The front half of a robot waitress's long skirt hides the drive base and is what guests see and bump into. Heights are from the floor, other sizes from the robot's vertical axis.

The stylist's outside shape, as half width and depth in front: 333 x 333 mm at 84 mm height, 164 x 132 at 320, 218 x 128 at 535, and 151 x 77 at 730, in smooth curves. Below 84 mm it draws in again, to 302 mm at 42 and 280 mm at 28.

The back half meets it at the middle plane, and the torso begins at 731 mm. Castors sweep out to 301 mm radius, 32 mm above the floor. Four range sensors at 371 mm height, 61 and 152 mm to either side, sit in push-in sleeves for 19 mm holes and walls up to 3.5 mm. A loudspeaker sits behind the belly at 676 mm. The frame carries the skirt through blocks and ribs. Guests push with 75 N. 120 a year, indoors.

This is a large, smooth shell with no load of its own, 120 times a year. I vacuum-form it from ABS sheet: the tool is cheap beside an injection mould, and ABS bonds and paints well.

Parting the skirt at its middle plane lets this half draw straight off the tool, since nothing curls back behind that plane. The wall is 3 mm, which the sensor sleeves' barbs can still grip.

The hem is trimmed at 45 mm. Any lower, the wall would draw in to where the castors swing: at 32 mm height its outside is already within their 301 mm. The top edge stops at 729 mm, 2 mm below the torso, and the side edges keep half of a 0.3 mm seam.

Four 19 mm holes are drilled square to the surface, so that the sleeves' flanges lie flat. Eleven 4 mm holes over the belly let the loudspeaker's sound out without a visible grille.

CAD program (build123d, mm):

```python
"""Skirt front."""

import functools
import math
from build123d import *

WALL = 3
SEAM = 0.3  # gap between shells that aren't bonded
WAIST_GAP = 2
SKIRT = [(28, 280, 280, 280, 2, 2), (42, 302, 302, 302, 2, 2), (60, 323, 323, 323, 2, 2), (84, 333, 333, 333, 2, 2), (105, 324, 323, 325, 2, 2),
         (130, 300, 296, 304, 2, 2), (160, 264, 256, 268, 2, 2), (190, 229, 215, 233, 2, 2.05), (220, 198, 181, 201, 2, 2.1), (250, 176, 155, 176, 2, 2.2),
         (285, 164, 139, 160, 2, 2.3), (320, 164, 132, 155, 2, 2.3), (371, 175, 133, 157, 2, 2.35), (430, 194, 134, 165, 2, 2.4), (490, 212, 133, 175, 2, 2.5),
         (535, 218, 128, 176, 2, 2.5), (580, 209, 118, 165, 2, 2.5), (620, 191, 104, 146, 2, 2.5), (660, 168, 86, 124, 2, 2.5), (700, 153, 78, 114, 2, 2.5),
         (730, 151, 77, 113, 2, 2.5)]
HEM_Z, WAIST_Z = 45, SKIRT[-1][0]  # the hem is trimmed under the bell's bulge, where the front castors swing clear of it
SONAR_X = (-152, -61, 61, 152)
SONAR_Z = 371
SONAR_D = 19
SOUND_D, SOUND_HOLES = 4, [(0, 657), (-34, 664), (34, 664), *((x, 682) for x in (-30, -15, 0, 15, 30)), *((x, 696) for x in (-15, 0, 15))]
CHASSIS_R = 268
AROUND = [2 * math.pi * (k % 48) / 48 for k in range(49)]


def facing(origin, way):
    """The place at origin whose z points that way."""
    return Plane(origin, z_dir=way).location


def blend(rows, count):
    """Rows at even steps, on smooth curves through the given ones."""
    steps = [math.dist(a, b) for a, b in zip(rows, rows[1:])]
    rates = [[(v - u) / h for u, v in zip(a, b)] for a, b, h in zip(rows, rows[1:], steps)]
    slopes = [rates[0], *([(p * k + q * h) / (h + k) for p, q in zip(a, b)] for a, b, h, k in zip(rates, rates[1:], steps, steps[1:])), rates[-1]]
    out = []
    for i in range(count):
        s, k = i * sum(steps) / (count - 1), 0
        while k < len(steps) - 1 and s > steps[k]:
            s, k = s - steps[k], k + 1
        t, h = s / steps[k], steps[k]
        out.append([(1 + 2 * t) * (1 - t) ** 2 * a + t * (1 - t) ** 2 * h * p + t * t * (3 - 2 * t) * b + t * t * (t - 1) * h * q
                    for a, b, p, q in zip(rows[k], rows[k + 1], slopes[k], slopes[k + 1])])
    return out


def inside(rings, wall):
    """The flat rings of points that lie a wall's thickness within the given ones."""
    inner = []
    for ring, before, after in zip(rings, [rings[0], *rings], [*rings[1:], rings[-1]]):
        middle, points = (ring[12] + ring[36]) / 2, []
        up = (ring[12] - ring[36]).cross(ring[0] - ring[24])
        for k in range(48):
            along = ring[k + 1] - ring[(k - 1) % 48] if k % 24 != 12 else ring[0] - ring[24]
            normal, across = along.cross(after[k] - before[k]).normalized(), along.cross(up).normalized()
            points.append(ring[k] + across * math.copysign(1, across.dot(middle - ring[k])) * wall / abs(normal.dot(across)))
        inner.append([*points, points[0]])
    return inner


def surface(rings):
    return Face.make_surface_from_array_of_points(rings, tol=0.1, min_deg=3, max_deg=3)


def skin(rings, wall=0):
    """A smooth solid through flat rings of points; with a wall, the room inside it."""
    face = surface(inside(rings, wall))
    return Solid(Shell([face, *(Face(Wire(edge)) for edge in face.edges() if edge.is_closed)]))


def half_shell(rings, side, wall, depth=0):
    """The front or back half of the skin as a wall that begins at that depth."""
    faces = [surface([ring[12:37] if side < 0 else ring[36:48] + ring[:13] for ring in inside(rings, d)]) for d in (depth, depth + wall)]
    rims = []
    for a in faces[0].edges():
        b = min(faces[1].edges(), key=lambda edge: (edge @ 0.5 - a @ 0.5).length)
        rims.append(Face(Wire([a, b, *(Edge.make_line(a @ end, b @ end) for end in (0, 1))])))
    return Solid(Shell(faces + rims))


def upright_rings(rows, count):
    rings = []
    for z, half, front, back, full_front, full_back in blend(rows, count):
        ring = []
        for t in AROUND:
            depth, n = (back, full_back) if math.cos(t) > 0 else (front, full_front)
            r = (abs(math.cos(t)) ** n + abs(math.sin(t)) ** n) ** (-1 / n)
            ring.append(Vector(half * r * math.sin(t), depth * r * math.cos(t), z))
        rings.append(ring)
    return rings


@functools.cache
def skirt_body(wall=0):
    return skin(upright_rings(SKIRT, 80), wall)


@functools.cache
def on_skirt(x, z, side=-1):
    """The place on the skirt's front or back at x and z, with z pointing out of it."""
    hits = skirt_body().faces().sort_by(SortBy.AREA)[-1].find_intersection_points(Axis((x, 0, z), (0, side, 0)))
    point, normal = max(hits, key=lambda hit: side * hit[0].Y)
    return facing(point, normal * math.copysign(1, side * normal.Y))


def slab(axis, start, end):
    """Everything between two planes across an axis."""
    with BuildPart() as room:
        with BuildSketch(Plane(origin=axis.direction * start, z_dir=axis.direction)):
            Rectangle(3000, 3000)
        extrude(amount=end - start)
    return room.part


def skirt_half(side):
    with BuildPart() as half:
        add(half_shell(upright_rings(SKIRT, 80), side, WALL))
        add(slab(Axis.Y, side * SEAM / 2, 2 * side * CHASSIS_R) & slab(Axis.Z, HEM_Z, WAIST_Z - WAIST_GAP / 2), mode=Mode.INTERSECT)
    return half.part


with BuildPart() as front:
    add(skirt_half(-1))
    with Locations(*(on_skirt(x, SONAR_Z) for x in SONAR_X)):
        Cylinder(SONAR_D / 2, 4 * WALL, mode=Mode.SUBTRACT)
    with Locations(*(on_skirt(x, z) for x, z in SOUND_HOLES)):
        Cylinder(SOUND_D / 2, 4 * WALL, mode=Mode.SUBTRACT)

result = front.part
```
